This is the reciprocating table of a toolroom surface grinder, 300 a year. Dimensions run from the middle of the chuck's seat on its top.

- **On top:** a magnetic chuck, 457 x 152, 30 kg, with up to 150 kg of work. Chuck clamps and fixtures use 12 mm T-slots. A splash guard stands round the edge, held at 465 left and right.
- **Below:** two ball tracks, 28 wide and 700 long. One is centred 68 in front with its back 42.7 down, the other 56 behind with its back 43 down. A rack 30 wide lies against the underside, 59 down, from 12 in front to 18 behind.
- **Saddle lips:** 4 wide, centred 95 in front and 78 behind, rising to 54 down.
- **Front face, 112 out:** adjustable stop dogs on M8 T-nuts, 31 down, with their bolts at most 291 from the middle.
- **Ends, 475 out:** way covers.

Sparks and abrasive dust land on it. The chuck's seat is ground on the finished machine, and work must come out parallel within 0.01.

A tray, slots and ribs in one stiff piece suggest a casting: GJL-300 in sand, with 5 mm of stock and a draft of 1 degree outside, 1.5 in the tray and 2 in the rooms below. It is poured face down, so dirt rises away from the working face.

- **Top.** A tray 21 deep catches the grit. Out of it rises a pad of about 459 x 133 for the chuck. A narrower rib carries the 12 mm T-slot to 322 each side, 93 past the chuck, where the clamps hold.
- **Underside.** Seven rooms save weight and leave a floor of 14 under the tray. The ribs between them are 16 wide at the bottom, and take three of the rack's screws.
- **Tracks.** Their seats run the whole length, so a cutter passes straight through.
- **Dust.** Two grooves take the saddle's lips with 1.5 clear all round, as a labyrinth outside both ball rows.
- **Front.** The dogs get a 10 mm T-slot, with holes for a limit pin 301.5 out on each side.

The model, in CadQuery:

```python
"""Table."""

from math import radians, sqrt, tan
import cadquery as cq

UP, DOWN, RIGHT, LEFT, BACK, FRONT = (0, 0, 1), (0, 0, -1), (1, 0, 0), (-1, 0, 0), (0, 1, 0), (0, -1, 0)
SIDES = (-1, 1)
PITCH = {3: 0.5, 4: 0.7, 5: 0.8, 6: 1, 8: 1.25, 10: 1.5, 12: 1.75, 16: 2}
PIN_PRESS = 0.015
EDGE_BREAK, SKIN_BREAK = 0.5, 1  # chamfers where a hand meets a casting: between two cut faces, and against the cast skin
STAND_TOP = 655
BED_H = 102
SADDLE_GAP = 2
SADDLE_Z = STAND_TOP + BED_H + SADDLE_GAP
SADDLE_H = 72
FINGER_HALF = 7
TABLE_Z = 893
TABLE_TRAVEL = 508
TABLE_HALF, TABLE_FRONT, TABLE_BACK, TABLE_H = 475, -112, 90, 59
PAD_L, PAD_W = 460, 134
RIB_HALF, RIB_W, TRAY_DEPTH = 322, 48, 21
TRAY_HALF, TRAY_FRONT, TRAY_BACK = TABLE_HALF - 20, TABLE_FRONT + 22, TABLE_BACK - 9
TRAY_CORNER, TRAY_DRAFT, RIB_BLEND = 12, 1.5, 10
TRAY_FLOOR = 14
TABLE_PARTING = -TRAY_DEPTH - TRAY_FLOOR / 2
WORK_SLOT, DOG_SLOT = (12, 19, 8, 20), (10, 16, 7, 17)  # T-slots 12 and 10 of DIN 650
WING_HOLES = (-70, 50)
WING_HOLE_Z = -27
DOG_SLOT_Z = -31
DOG_L = 47
PLUNGER_OUT = 6.5
DOG_LIMIT = TABLE_TRAVEL / 2 + FINGER_HALF + PLUNGER_OUT + DOG_L / 2
DOG_PINS = [(s * (DOG_LIMIT + 10.5), TABLE_FRONT + 2, DOG_SLOT_Z) for s in SIDES]  # keep the dogs within the travel
DRAIN_X, DRAIN_Z = -420, -12
SPLASH_SCREW_X, SPLASH_SCREWS = 465, (-62, 62)
BALL_D = 16
BALL_Z = SADDLE_Z + SADDLE_H
VEE_ROW, FLAT_ROW = -68, 56
RACE_W = 28
VEE_RACE_H, FLAT_RACE_H = 16, 11
RACE_VEE, FLAT_RACE_OFFSET = 8, 8.5
VEE_SEAT = BALL_D / sqrt(2) - RACE_VEE + VEE_RACE_H  # from the balls' centres
FLAT_SEAT = BALL_D / 2 + FLAT_RACE_H
ROWS = [(VEE_ROW, VEE_SEAT, 0), (FLAT_ROW, FLAT_SEAT, FLAT_RACE_OFFSET)]
RACE_HOLES = [k * 165 for k in range(-2, 3)]
LIPS, LIP_H, LIP_GAP = [(-97, -93), (76, 80)], 8, 1.5  # on the saddle, outside both rows; they run in grooves of the table
RACK_HOLES = (-465, -335, -200, -65)
RACK_HOLE_Y = 11


def frame(u0, u1, v0, v1):
    return [(u0, v0), (u1, v0), (u1, v1), (u0, v1)]


def mirrored(half):
    """An outline from its right half."""
    return half + [(-u, v) for u, v in half[::-1]]


def prism(axis, start, end, points):
    """Extrudes an outline along X (drawn in y, z), Y (x, z) or Z (x, y)."""
    plane, origin, way = {"X": ("YZ", (start, 0, 0), 1), "Y": ("XZ", (0, start, 0), -1), "Z": ("XY", (0, 0, start), 1)}[axis]
    return cq.Workplane(plane, origin=origin).polyline(points).close().extrude(way * (end - start))


def holes(places, way, d, depth):
    return cq.Workplane().newObject([cq.Solid.makeCylinder(d / 2, depth, cq.Vector(*at), cq.Vector(*way)) for at in places])


def tapped(body, places, way, d, depth):
    """Takes out what drill and tap do; the tap drill runs three pitches deeper."""
    return body.cut(holes(places, way, d, depth)).cut(holes(places, way, round(d - PITCH[d], 1), depth + 3 * PITCH[d]))


def edge_break(axis, span, at, toward, size=EDGE_BREAK):
    """The run of a chamfer mill along an axis: the edge lies at (u, v), and toward gives the signs of the way in which it points."""
    section = [(at[0] + toward[0] * size * u, at[1] + toward[1] * size * v) for u, v in ((-2, 1), (1, 1), (1, -2))]
    return prism(axis, *sorted(span), section).val()


def t_slot(throat, width, height, depth):
    """(across, depth) of a DIN 650 slot."""
    half = [(throat / 2, 0), (throat / 2, depth - height), (width / 2, depth - height), (width / 2, depth)]
    return mirrored(half)


def cast_table():
    """Poured face down; all but its back, tray and rooms is machined."""
    back, lean = TABLE_BACK + 0.5, tan(radians(1))
    body = prism("X", -TABLE_HALF, TABLE_HALF, [
        (TABLE_FRONT, -TABLE_H),
        (back - (TABLE_H + TABLE_PARTING) * lean, -TABLE_H),
        (back, TABLE_PARTING),
        (back + TABLE_PARTING * lean, 0),
        (TABLE_FRONT, 0),
    ])

    # round the work pad and the slotted rib
    half = [(PAD_L / 2, -PAD_W / 2), (PAD_L / 2, -RIB_W / 2), (RIB_HALF, -RIB_W / 2),
            (RIB_HALF, RIB_W / 2), (PAD_L / 2, RIB_W / 2), (PAD_L / 2, PAD_W / 2)]
    points = mirrored(half)
    inner = cq.selectors.BoxSelector((-PAD_L / 2 - 1, -RIB_W / 2 - 1, -1), (PAD_L / 2 + 1, RIB_W / 2 + 1, 1))
    pad_outline = (
        cq.Sketch()
        .polygon(points + points[:1])
        .vertices("<X or >X or <Y or >Y").fillet(6)
        .reset()
        .vertices(inner).fillet(RIB_BLEND)
        .reset()
    )
    pad = cq.Workplane(origin=(0, 0, -TRAY_DEPTH)).placeSketch(pad_outline).extrude(TRAY_DEPTH, taper=TRAY_DRAFT)
    rim = cq.Sketch().rect(2 * TRAY_HALF, TRAY_BACK - TRAY_FRONT).vertices().fillet(TRAY_CORNER).reset()
    tray = (
        cq.Workplane(origin=(0, (TRAY_FRONT + TRAY_BACK) / 2, 0))
        .placeSketch(rim)
        .extrude(TRAY_DEPTH, taper=TRAY_DRAFT)
        .mirror("XY")
        .cut(pad)
        .faces("<Z").edges().fillet(4)
    )
    body = body.cut(tray)

    # rooms between the cross ribs of the underside
    ribs = [*RACK_HOLES, *[-x for x in RACK_HOLES[::-1]]]
    for x0, x1 in zip(ribs, ribs[1:]):
        room = (
            cq.Workplane(origin=((x0 + x1) / 2, -6, -TABLE_H))
            .placeSketch(cq.Sketch().rect(x1 - x0 - 16, 76).vertices().fillet(10).reset())
            .extrude(TABLE_H - TRAY_DEPTH - TRAY_FLOOR, taper=2)
            .faces(">Z").edges().fillet(5)
        )
        body = body.cut(room)
    return body


WORK_SLOT_SECTION = [(u, -v) for u, v in t_slot(*WORK_SLOT)]
DOG_SLOT_SECTION = [(TABLE_FRONT + v, DOG_SLOT_Z + u) for u, v in t_slot(*DOG_SLOT)]
LIP_GROOVES = [frame(y0 - LIP_GAP, y1 + LIP_GAP, -TABLE_H - 1, BALL_Z - TABLE_Z + LIP_H + LIP_GAP) for y0, y1 in LIPS]
TABLE_THREADS = {
    "races": ([(x, row - offset, BALL_Z - TABLE_Z + seat) for row, seat, offset in ROWS for x in RACE_HOLES], UP, 4, 9),
    "rack": ([(x, RACK_HOLE_Y, -TABLE_H) for x in RACK_HOLES], UP, 5, 12),
    "left wing": ([(-TABLE_HALF, y, WING_HOLE_Z) for y in WING_HOLES], RIGHT, 6, 14),
    "right wing": ([(TABLE_HALF, y, WING_HOLE_Z) for y in WING_HOLES], LEFT, 6, 14),
}
SPLASH_HOLES, SPLASH_THREAD = [(s * SPLASH_SCREW_X, y) for s in SIDES for y in SPLASH_SCREWS], 13


def table_breaks():
    """The edges of its front, back and ends, of both T-slots, of the tray, the work pad and the rib, and of the grooves and seats below."""
    length, lean, runs = (-TABLE_HALF - 1, TABLE_HALF + 1), TRAY_DEPTH * tan(radians(TRAY_DRAFT)), []
    for s, side, rim, size in zip(SIDES, (TABLE_FRONT, TABLE_BACK), (TRAY_FRONT, TRAY_BACK), (EDGE_BREAK, SKIN_BREAK)):
        runs += [*[edge_break("X", length, (side, z), (s, k), size) for k, z in zip(SIDES, (-TABLE_H, 0))],
                 *[edge_break("Z", (-TABLE_H - 1, 1), (k * TABLE_HALF, side), (k, s), size) for k in SIDES],
                 *[edge_break("Y", (TABLE_FRONT - 1, TABLE_BACK + 1), (s * TABLE_HALF, z), (s, k)) for k, z in zip(SIDES, (-TABLE_H, 0))],
                 edge_break("X", length, (TABLE_FRONT, DOG_SLOT_Z + s * DOG_SLOT[0] / 2), (-1, -s)),
                 edge_break("X", (-RIB_HALF, RIB_HALF), (s * WORK_SLOT[0] / 2, 0), (-s, 1)),
                 edge_break("X", (TRAY_CORNER - TRAY_HALF, TRAY_HALF - TRAY_CORNER), (rim, 0), (-s, 1), SKIN_BREAK),
                 edge_break("Y", (TRAY_FRONT + TRAY_CORNER, TRAY_BACK - TRAY_CORNER), (s * TRAY_HALF, 0), (-s, 1), SKIN_BREAK),
                 edge_break("X", (-PAD_L / 2, PAD_L / 2), (s * (PAD_W / 2 - lean), 0), (s, 1), SKIN_BREAK),
                 *[edge_break("X", (k * (PAD_L / 2 + RIB_BLEND), k * RIB_HALF), (s * (RIB_W / 2 - lean), 0), (s, 1), SKIN_BREAK) for k in SIDES]]
    grooves = [(y0 - LIP_GAP, y1 + LIP_GAP) for y0, y1 in LIPS] + [(row - RACE_W / 2, row + RACE_W / 2) for row, *_ in ROWS]
    return runs + [edge_break("X", length, (y, -TABLE_H), (-s, -1)) for walls in grooves for s, y in zip(SIDES, walls)]


ball = BALL_Z - TABLE_Z
table = (
    cast_table()
    .cut(prism("X", -RIB_HALF - 10, RIB_HALF + 10, WORK_SLOT_SECTION))
    .cut(prism("X", -TABLE_HALF, TABLE_HALF, DOG_SLOT_SECTION))
)
for row, seat, offset in ROWS:  # seats of the races
    table = table.cut(prism("X", -TABLE_HALF, TABLE_HALF, frame(row - RACE_W / 2, row + RACE_W / 2, -TABLE_H, ball + seat)))
for groove in LIP_GROOVES:  # with the saddle's lips, a labyrinth in front of and behind the ways
    table = table.cut(prism("X", -TABLE_HALF, TABLE_HALF, groove))
for group in TABLE_THREADS.values():
    table = tapped(table, *group)
table = tapped(table, [(x, y, 0) for x, y in SPLASH_HOLES], DOWN, 6, SPLASH_THREAD)
table = table.cut(holes(DOG_PINS, BACK, 6 - PIN_PRESS, 30))
table = table.cut(holes([(DRAIN_X, TABLE_BACK + 1, DRAIN_Z)], FRONT, 16, 17))
table = table.cut(cq.Workplane().newObject(table_breaks()))

result = table
```
